- Finger grip on a drone's arm lock. One sits on each end of a 4 mm cross pin; thumb and finger draw both back together by 5.5 mm, against 11.5 N in all.
- Datum: the pin's end face, which stands 0.2 mm proud of a bracket cheek with a 4.1 mm slot.
- The pin's end has an M2.5 thread that takes 6 mm of screw. The cap screw is 12 mm long, with a head of 4.5 x 2.5 mm.
- Frame plates lie 12 mm above the pin's axis and 18 mm below it, and fingers must get in between.
- Easy to find at a glance, also with cold hands.
- Outdoors; 3,600 a year.

With less than 6 N to pull on each knob, grip matters more than strength, so 6061-T6 is enough. It turns well and can be anodised red, which shows the user where to pull.

The knob is 9 mm across and 10 mm long. That leaves 7.5 mm to the upper plate for a fingertip. A round waist of 6.6 mm near the cheek gives the finger a hollow to pull in.

The screw passes 6 mm of knob, so 6 mm of its 12 enters the pin. Its head sits in a 6.5 mm counterbore, 4 mm deep, and lies 1.5 mm below the end, away from fingers. The knob overlaps the slot on both sides and so keeps the pin from wandering endways.

All features are round about one axis: a bar lathe turns, drills and parts the knob, and its back is then faced.

The part in CadQuery (millimetres):

```python
"""Latch knob."""

import cadquery as cq

CLEARANCE = 2.7
KNOB_D, KNOB_L, KNOB_SEAT, KNOB_BORE, KNOB_CHAMFER = 9, 10, 6, 6.5, 0.3
KNOB_WAIST_D, KNOB_WAIST_AT, KNOB_WAIST_R = 6.6, 3.3, 2

waist = (
    cq.Workplane("XZ")
    .moveTo(KNOB_WAIST_D / 2 + KNOB_WAIST_R, KNOB_WAIST_AT)
    .circle(KNOB_WAIST_R)
    .revolve(360, (0, 0, 0), (0, 1, 0))
)

knob = (
    cq.Workplane("XY")
    .circle(KNOB_D / 2)
    .extrude(KNOB_L)
    .faces(">Z")
    .edges()
    .chamfer(KNOB_CHAMFER)
    .cut(waist)
    .faces(">Z")
    .workplane()
    .cboreHole(CLEARANCE, KNOB_BORE, KNOB_L - KNOB_SEAT)
)

result = knob
```
